This is the lower lengthwise member on one side of a patrol vehicle's axle subframe. Positions count from the axle toward the vehicle's middle. The bolted end plate meets it at 655 mm, and 50 mm square posts stand on it at ±290. Suspension plates saddle it at ±185 and ±245, with notches 50.6 wide that seat 50 above its underside. A belly plate below has holes for M6 screws at -215, 215 and 625. A side guard bolts to its outer face at mid-height, with M12 screws at 480 and 590.

On a 3 g bump, 17 kN crosses the open bay between the inner post and the end plate. This member takes half of that, together with up to 40 kN of pull. It sits in road spray; we need 120 a year.

The notches and posts call for a 50 mm square, and S355 hollow section supplies it ready to saw and weld. The rail is 970 mm long, from the end plate to the outer face of the far post at -315.

The 8 mm wall comes from the open bay, which has no diagonal. Over its 340 mm the rail bends into an S: 8.5 kN x 170 mm / 14,000 mm³ = 103 MPa, with the rounded corners taken off the section. The pull adds 40,000 / 1,234 = 32 MPa. Some 135 MPa leaves a factor of 2.6 on yield for welds and knocks.

The same wall gives the belly plate's M6 screws eight turns of thread, tapped straight into the underside. The guard's M12 screws get 22 mm holes through both side walls, for welded bosses. These lie at mid-height, where bending stress is lowest, and the one at 480 is also near the middle of the bay, where the bending changes sign.

The model, in OpenSCAD:

```openscad
// Lower rail. Z runs along it toward the vehicle's middle and Y points up; the origin is at mid-length, 170 mm from the axle.

$fn = 96;

AXLE_Y = 1275;
FRAME_Y = 580;
BEAM = 60;
RAIL = 50;
RAIL_WALL = 8;
BOSS_D = 22;
POST_Y = 290;
BULKHEAD_THICK = 10;
// from the axle toward the middle
RAIL_START = -POST_Y - RAIL / 2;
RAIL_END = AXLE_Y - FRAME_Y - BEAM / 2 - BULKHEAD_THICK;
SIDE_BAR_BOLTS = [480, 590];
BELLY_SCREWS = [-215, 215, 625];
eps = 0.01;

module rectangle(w, h, radius) {
    offset(r = radius)
        square([w - 2 * radius, h - 2 * radius], center = true);
}

// A hollow section along Z, about its middle.
module box_tube(w, h, wall, length) {
    linear_extrude(length, center = true)
        difference() {
            rectangle(w, h, 1.5 * wall);
            rectangle(w - 2 * wall, h - 2 * wall, wall / 2);
        }
}

RAIL_MIDDLE = (RAIL_START + RAIL_END) / 2;

difference() {
    box_tube(RAIL, RAIL, RAIL_WALL, RAIL_END - RAIL_START);

    for (y = BELLY_SCREWS)
        translate([0, -RAIL / 2 - eps, y - RAIL_MIDDLE])
            rotate([-90, 0, 0])
                cylinder(d = 6, h = RAIL_WALL + 2 * eps);

    for (y = SIDE_BAR_BOLTS)
        translate([-RAIL / 2 - eps, 0, y - RAIL_MIDDLE])
            rotate([0, 90, 0])
                cylinder(d = BOSS_D, h = RAIL + 2 * eps);
}
```
